- Closes the front of a battery housing and shows the maker's name plate.
- Datum: the deck's surface, the inside face of the housing's inner wall, and the front edges of the walls.
- The walls are 233.5 mm apart inside, and rimmed at 194 mm height. Their rims turn inward, and end 15 mm behind the front edges.
- From 23.5 mm outward, a track frame fills the space up to 34 mm height. Its floor sheet, which ends 8 mm inside the frame's sides, reaches 36 mm.
- The battery is lifted straight out; its foot comes within 16.5 mm of the front edges.
- A hinged lid closes above, its underside at 200 mm. Its front skirt hangs 1 mm ahead of the walls, down to 187 mm.
- Name plate: 96 x 43 mm, with 3 mm rivets on an 86 x 33 mm pattern, centred 114.5 mm across and 86 mm up.
- Knocks from stones and loading; rain. 300 a year.

The upper edge would be a bare sheet edge right where hands reach for the battery, so it is folded back into a rim. The rim stiffens the plate and meets the rims of the side walls at 194 mm. It is 14.5 mm deep, which leaves 2 mm for the battery's foot on its way up. The rim's own cut edge faces the battery and the hands that lift it, and could cut them if it were left sharp. Both its corners are therefore rounded to 0.5 mm, on the flat blank before it is folded.

The plate is 1.5 mm DC01, laser-cut and folded once, then welded flush with the walls' front edges. The lid's skirt covers the joint at the top with its 1 mm gap.

The lower edge is stepped. Over the track frame it stops just above the floor sheet; beside the frame, a strip 23 mm wide runs on down to 0.5 mm above the deck and shuts the corner. Where the frame lies bare beside the floor sheet, a slit 8 mm wide and 2.3 mm high stays open at each side. Four 3.2 mm holes take the name plate's rivets.

The model, in CadQuery:

```python
"""Right front plate, in its place on the carrier: x points forward, y left, and z up from the ground.

The brief's datum lies at x = 438 (front edges), y = -304.5 (inner wall's inside face) and z = 346 (deck); outward is -y.
"""

import cadquery as cq

RIGHT = -1
HALF_WIDTH = 538
TRACK_Y = 433
RAIL_H = 50
RAIL_BOTTOM = 330
RAIL_TOP = RAIL_BOTTOM + RAIL_H
FENDER_W = 2 * (HALF_WIDTH - TRACK_Y)
FLOOR_T = 2
FLOOR_Z = RAIL_TOP + FLOOR_T
BAY_TUBE = 40
BAY_Z = 322
BAY_TOP = BAY_Z + BAY_TUBE / 2
DECK_T = 4
DECK_Z = BAY_TOP + DECK_T
SHEET, SHEET_R = 1.5, 1.5
COVER_OUT = HALF_WIDTH + SHEET
COVER_IN = 303
COVER_Y = (COVER_OUT + COVER_IN) / 2
COVER_FRONT = 438
RIM_Z = 540
RIM_W = 15
RIM_EDGE_R = 0.5  # on both corners of the rim's cut edge, which hands can touch
NAME_Y = -419
NAME_Z = 432
NAME_PITCH = (86, 33)
SMALL_RIVET_HOLE = 3.2

RIM_FRONT = COVER_FRONT - RIM_W

wall, rim = COVER_FRONT - SHEET, RIM_Z - SHEET  # inside faces of the sheet
bottom, rim_end = DECK_Z + 0.5, RIM_FRONT + 0.5
bend_x, bend_z = wall - SHEET_R, rim - SHEET_R

notch = (
    cq.Workplane("YZ", origin=(COVER_FRONT, RIGHT * TRACK_Y, DECK_Z))
    .rect(FENDER_W + 1, 2 * (FLOOR_Z + 0.3 - DECK_Z))
    .extrude(-SHEET)
)
name_rivets = (
    cq.Workplane("YZ", origin=(COVER_FRONT, NAME_Y, NAME_Z))
    .rarray(*NAME_PITCH, 2, 2)
    .circle(SMALL_RIVET_HOLE / 2)
    .extrude(-SHEET)
)

plate = (
    cq.Workplane("XZ", origin=(0, RIGHT * COVER_Y, 0))
    .moveTo(COVER_FRONT, bottom)
    .lineTo(COVER_FRONT, bend_z)
    .tangentArcPoint((bend_x, RIM_Z), relative=False)
    .lineTo(rim_end, RIM_Z)
    .lineTo(rim_end, rim)
    .lineTo(bend_x, rim)
    .tangentArcPoint((wall, bend_z), relative=False)
    .lineTo(wall, bottom)
    .close()
    .extrude((HALF_WIDTH - COVER_IN - SHEET) / 2, both=True)
    .cut(notch)
    .cut(name_rivets)
    .edges("|Y and <X")
    .fillet(RIM_EDGE_R)
)

result = plate
```
